The front axle beam of a 10 t cart rocks on a fixed steel pin. We need the bearing at each end of its pivot tube, 200 a year.

Datum: the tube's end face. The tube is 130 mm outside, bored to 85 mm for a depth of 72 mm. The pin is ground to 69.92 mm. Facing the tube's end is a fixed steel collar, 7.3 mm away; shims take 2 mm of that, and the beam must still rock freely.

The movement is slow, about one degree each way. The worst load on one end is 59 kN across the pin when driving and 80 kN as a crane sets the load down, with light thrust along it. Grease comes from a nipple in the tube, between the two bearings. There is dust and grit, and our fitters want to replace the wearing part, not the tube.

Slow rocking under high load suits a greased plain bearing better than rollers, which would stand on the same spots. I turn a flanged bush from phosphor bronze tube, with seat and bore in one chucking so that the two stay concentric.

The body reaches 70 mm into the tube and the bore is 75 mm long with its flange. Less the chamfers, that leaves 73 mm. A plain bore would bear 59,000/(70 × 73), about 11.5 N/mm², and 15.7 at set-down.

The outside is 85.09 mm for a press fit, with a tapered start. Pressing closes the bore a little, so I make it 70.1 mm against the pin's 69.92.

A plain bore would also run dry where it is loaded. The pin rests on its lower side and one degree of rocking slides only 0.6 mm, so grease from the tube would slip past over the top. I therefore slot six evenly spaced grooves along the whole bore, 4 mm wide and 1.5 mm deep, which take grease to the lower side too. Rocking can't spread it over the 33 mm from groove to groove, so the fitters grease with the frame jacked up until the wheels hang: the pin then lifts off the lower side and lets the grease in. The grooves take at most 8 mm of the 70 mm width: 59,000/(62 × 73) is 13.0 N/mm², and set-down gives 17.7, which phosphor bronze still bears.

The flange, 110 mm across and 5 mm thick, takes the thrust, so steel never rubs on the tube's end. With the shims it leaves 0.3 mm of end play. When worn, only the bush is pressed out.

CAD program (FreeCAD, mm):

```python
"""Pivot bush."""

import FreeCAD as App
import Part
from FreeCAD import Vector

BUSH_FIT = 0.09
PIVOT_PIN = 70
PIVOT_BUSH = 85
PIVOT_BUSH_L = 70
THRUST_D = 110
THRUST_T = 5
GROOVES, GROOVE_W, GROOVE_DEPTH = 6, 4, 1.5  # they take grease from the tube along the whole bore


def half_section(profile):
    """The face of a round piece, from (radius, z) points."""
    points = [Vector(r, 0, z) for r, z in profile]
    return Part.Face(Part.makePolygon(points + points[:1]))


BUSH_OUTSIDE = [(PIVOT_BUSH / 2 - 0.8, -PIVOT_BUSH_L), ((PIVOT_BUSH + BUSH_FIT) / 2, 2 - PIVOT_BUSH_L), ((PIVOT_BUSH + BUSH_FIT) / 2, 0), (THRUST_D / 2, 0), (THRUST_D / 2, THRUST_T)]
BUSH_BORE = PIVOT_PIN + 0.1  # it closes in as it is pressed home
BUSH_INSIDE = [(BUSH_BORE / 2 + 1, THRUST_T), (BUSH_BORE / 2, THRUST_T - 1), (BUSH_BORE / 2, 1 - PIVOT_BUSH_L), (BUSH_BORE / 2 + 1, -PIVOT_BUSH_L)]
profile = BUSH_OUTSIDE + BUSH_INSIDE

piece = half_section(profile).revolve(Vector(0, 0, 0), Vector(0, 0, 1), 360)
groove = Part.makeBox(
    2 * GROOVE_DEPTH,
    GROOVE_W,
    3 * PIVOT_BUSH_L,
    Vector(BUSH_BORE / 2 - GROOVE_DEPTH, -GROOVE_W / 2, -1.5 * PIVOT_BUSH_L),
)  # out through both ends
for i in range(GROOVES):
    piece = piece.cut(groove.rotated(Vector(0, 0, 0), Vector(0, 0, 1), i * 360 / GROOVES))

result = piece
Part.show(result)
```
